A benchtop laboratory instrument has a sheet-metal case 250 mm deep and 120 mm high. This piece closes its right side, and is the one that service staff take off to reach the circuit boards.

Positions are from the middle of the case's depth (rear positive) and from the case's lower edge.

- The front wall turns the corner and ends at -116.5; the side is open from there to the rear edge at +125.
- M4 nuts wait behind it at (-111, 12), (0, 12), (111, 12), (-111, 109.5), (111, 109.5) and (111, 61). They sit in folded flanges, so allow 0.4 mm of scatter.
- Up to 26 W of coil heat for two minutes at a time: at least 25 cm² of open area, with no opening over 6 mm.
- Hands touch it, and it is wiped down.
- Keep it light.
- 60 a year.

The side is flat and the corner already belongs to the front wall, so a flat panel does the job. I laser-cut it from 1.5 mm aluminium, 241.3 × 120 mm, which leaves a 0.2 mm gap at the front wall's end. It weighs about 0.1 kg, where steel would weigh 0.3 kg.

For air I cut 19 × 8 round holes of 5 mm at 10.6 mm pitch. That is 152 × 19.6 mm² = 30 cm², and each hole is under the 6 mm limit. The field ends 5.9 mm above the lower middle screw hole, so the sheet stays whole round every screw.

The six screw holes are 5 mm for M4, which gives 0.5 mm each way for nuts that sit across bends. The cut edges are broken where hands meet them, and the panel is powder coated for wiping.

The model, in CadQuery:

```python
"""Right wall."""

import cadquery as cq

CASE_D, CASE_H = 250, 120
FOOT_H = 10
SHEET = 1.5
SCREW_Y = 111
SCREW_LOW, SCREW_MID, SCREW_HIGH = 22, 71, 119.5
VENT_D, VENT_PITCH, VENT_COLUMNS, VENT_ROWS = 5, 10.6, 19, 8
RETURN_L = 8.5
WALL_HOLE = 5  # wide, since the case screws meet their nuts across bends
PANEL_GAP = 0.2
WALL_L = CASE_D - RETURN_L - PANEL_GAP
CASE_SCREWS = [(y, z) for z, ys in ((SCREW_LOW, (-SCREW_Y, 0, SCREW_Y)), (SCREW_HIGH, (-SCREW_Y, SCREW_Y)), (SCREW_MID, (SCREW_Y,))) for y in ys]


vents = (
    cq.Workplane("XY", origin=(0, CASE_H / 2, 0))
    .rarray(VENT_PITCH, VENT_PITCH, VENT_COLUMNS, VENT_ROWS)
    .circle(VENT_D / 2)
    .extrude(SHEET)
)

screw_holes = (
    cq.Workplane("XY")
    .pushPoints([(y, z - FOOT_H) for y, z in CASE_SCREWS])
    .circle(WALL_HOLE / 2)
    .extrude(SHEET)
)

wall = (
    cq.Workplane("XY")
    .box(WALL_L, CASE_H, SHEET, centered=False)
    .translate((CASE_D / 2 - WALL_L, 0, 0))
    .cut(vents)
    .cut(screw_holes)
)

result = wall
```
